A piston rod passes through the wall between an air cylinder and a greased chamber. This part guides the rod there and seals it. Heights are from the wall's cylinder-side face.

- Wall: 9 mm thick, with a 20 mm hole, entered from the cylinder side.
- Rod: 13.985 mm, hard chromed, moving 14.3 mm.
- Moving arms come down to 10.2 mm above the datum.
- The piston must stop 6 mm below the datum, in a recess 26 mm across, pushing with up to 3,000 N.
- Side load, for a moment, when one gripper jaw meets the work first: 4,290 N, its line of action with the thrust crossing the rod's axis 17.5 mm above the datum. The piston is guided again 19.6 mm below it.
- Air on the cylinder side: up to 8 bar.
- A standard O-ring must seal the rod.
- 10 million cycles.

Side load against a chromed rod calls for a bearing metal, so the bush is phosphor bronze. Its spigot, bore and seal groove are turned in one chucking, which keeps them concentric.

It fills the 9 mm wall and adds a 6 mm flange below, 15 mm in all. The flange, 24 mm across, fits the piston's recess and is its stop. Both the piston's push and the air press it against the wall, so the 0.03 mm press fit carries neither.

Turned to 14 mm, the bore would bind on the rod: with bronze in an aluminium wall, the press fit closes it by about 0.017 mm, and the rod has only 0.015 mm of play. So the bore is turned to 13.9 mm, as the model shows it, then reamed to 14 mm once the bush is in the wall, before the O-ring goes in.

The groove for a 14 × 2 O-ring lies in the flange. That leaves about 10.7 mm of unbroken bore above it, centred 3.2 mm above the datum. The arms' overhang raises the load there to 4,290 × 37.1 / 22.8 = 7,000 N, or 47 MPa on average. Tilting raises the pressure at the edges, which a test must settle.

The model, in CadQuery:

```python
"""Rod bush. Its origin is on the shoulder that lies under the dividing wall"""

from math import radians, tan
import cadquery as cq

EDGE = 0.4
BORE_TOP = 58
CHAMBER_FLOOR = 67
LEAD_IN, CHAMFER = 0.8, 0.5
ROD_RAMP_ANGLE = 20
ROD_BORE, BUSH_SEAT, BUSH_PRESS, BUSH_D, BUSH_FLANGE = 14, 20, 0.03, 24, 6
REAM_STOCK = 0.1  # left on the turned bore, which is reamed to ROD_BORE once the bush is in the wall
ROD_SEAL_Z = 54.5
ROD_GROOVE_D = 17.3
ROD_GROOVE_W = 2.65
BUSH_H = CHAMBER_FLOOR - BORE_TOP
ROD_SLOPE = tan(radians(ROD_RAMP_ANGLE))


def half_section(points):
    """A turned outline of (diameter, z), ready to revolve about z."""
    return cq.Workplane("XZ").polyline([(d / 2, z) for d, z in points]).close()


def groove(d, root_d, middle, width):
    """The corners of a groove in a turned outline that runs upward."""
    return [(d, middle - width / 2), (root_d, middle - width / 2), (root_d, middle + width / 2), (d, middle + width / 2)]


seat, bore = BUSH_SEAT + BUSH_PRESS, ROD_BORE - REAM_STOCK
bush = half_section([
    (ROD_BORE + EDGE, -BUSH_FLANGE), (bore, (EDGE + REAM_STOCK) / 2 - BUSH_FLANGE), *groove(bore, ROD_GROOVE_D, ROD_SEAL_Z - BORE_TOP, ROD_GROOVE_W),
    (bore, BUSH_H - CHAMFER - REAM_STOCK / 2), (ROD_BORE + 2 * CHAMFER, BUSH_H), (seat - 2 * LEAD_IN * ROD_SLOPE, BUSH_H), (seat, BUSH_H - LEAD_IN),
    (seat, 0), (BUSH_D, 0), (BUSH_D, EDGE - BUSH_FLANGE), (BUSH_D - 2 * EDGE, -BUSH_FLANGE)]).revolve(360, (0, 0, 0), (0, 1, 0))

result = bush
```
